We need the piece that joins a dispenser's hand-adjusted height slide to the vertical face of the moving table behind it. The datum is the foot of the slide's centreline, y along the table's travel, z up. The table has M4 threads at y 2 and 36, each at z 7 and 44, and two 3 mm pins at y -11, z 7 and 44, standing 8 mm proud. The slide's rail has a flat back 30 mm wide and 80 high, with 3.2 mm deep holes for those same pins; its M3 screws come from the front at y ±10.5, z 14 and 65, and reach 4.3 mm past its back. Beside it, a cable block with a foot 16 mm wide takes M3 screws at y 27, z 24 and 34. The head weighs up to 0.5 kg, and a stalled axis pushes with 47 N. Reagent may splash it. Yearly need: 60.

Two bolt patterns overlap here, so the table's screws must vanish under what is mounted over them. They are countersunk M4, flush with the front face.

The pins set the thickness. They stand 8 mm out of the table; a 5 mm plate lets 3 mm through into the rail's 3.2 mm holes, so one pair of pins lines up table, plate and rail. Five millimetres also leaves 2.8 mm under the countersinks and takes the rail screws' 4.3 mm of thread.

The outline is an L: 60 mm wide up to z 51, where it covers the table's screws and the cable block's, then only as wide as the rail up to z 80. The inner corner has R5.5, which a normal cutter leaves.

It is milled from 6061, tumbled and black anodised against splashes. The loads are small for a plate that lies flat on the table.

The model, in CadQuery:

```python
"""Head plate."""

import cadquery as cq

SIDES = (-1, 1)
AXIS_W = 54
TABLE_TOP = 51
TABLE_L = 72
OVERRUN = 3
Y_STROKE = 160
Y_POSE = 10
X_TABLE = OVERRUN + TABLE_L / 2
Y_ORIGIN = (-104.5, 105, 236.5)
Y_TABLE = X_TABLE + Y_STROKE - Y_POSE
TABLE_HOLES_X = 17
TABLE_HOLES_Y = 18.5
TABLE_PIN_X = 30
TABLE_SCREWS = [(s * TABLE_HOLES_X, t * TABLE_HOLES_Y) for s in SIDES for t in SIDES]
TABLE_PINS = [(TABLE_PIN_X, t * TABLE_HOLES_Y) for t in SIDES]
HEAD_AT = (Y_ORIGIN[0] + TABLE_TOP, -103, 211)
HEAD_TABLE = (Y_ORIGIN[1] - Y_TABLE - HEAD_AT[1], Y_ORIGIN[2] - HEAD_AT[2])
HEAD_PLATE_T = 5
HEAD_PLATE_BACK = 45
SLIDE_W = 30
SLIDE_L = 80
STOP_Y = 10.5
SLIDE_SCREWS = [(s * STOP_Y, z) for s in SIDES for z in (14, 65)]
LEAD_BLOCK_Y = 27
LEAD_SCREWS_Z = (24, 34)
CLEARANCE = {1.6: 1.8, 2: 2.2, 2.5: 2.9, 3: 3.4, 4: 4.5, 5: 5.5}
COUNTERSINK, LEAD_IN = 2.24, 0.3
SLIP = 0.04

HEAD_SCREWS, HEAD_PINS = ([(HEAD_TABLE[0] - x, HEAD_TABLE[1] - y) for x, y in points] for points in (TABLE_SCREWS, TABLE_PINS))
LEAD_SCREWS = [(LEAD_BLOCK_Y, z) for z in LEAD_SCREWS_Z]

low = HEAD_TABLE[1] + AXIS_W / 2 - 1.5
plate = (
    cq.Workplane("YZ")
    .polyline([(-SLIDE_W / 2, 0), (HEAD_PLATE_BACK, 0), (HEAD_PLATE_BACK, low), (SLIDE_W / 2, low), (SLIDE_W / 2, SLIDE_L), (-SLIDE_W / 2, SLIDE_L)])
    .close()
    .extrude(HEAD_PLATE_T)
    .edges(cq.selectors.NearestToPointSelector((HEAD_PLATE_T / 2, SLIDE_W / 2, low)))
    .fillet(5.5)
    .edges("|X and >Y")
    .fillet(2)
)

pin = 3 + SLIP
result = (
    plate.copyWorkplane(cq.Workplane("YZ", origin=(HEAD_PLATE_T, 0, 0)))
    # table
    .pushPoints(HEAD_SCREWS)
    .cskHole(CLEARANCE[4], COUNTERSINK * 4, 90)
    # pins
    .pushPoints(HEAD_PINS)
    .cskHole(pin, pin + 2 * LEAD_IN, 90)
    # rail
    .pushPoints(SLIDE_SCREWS + LEAD_SCREWS)
    .hole(3)
)
```
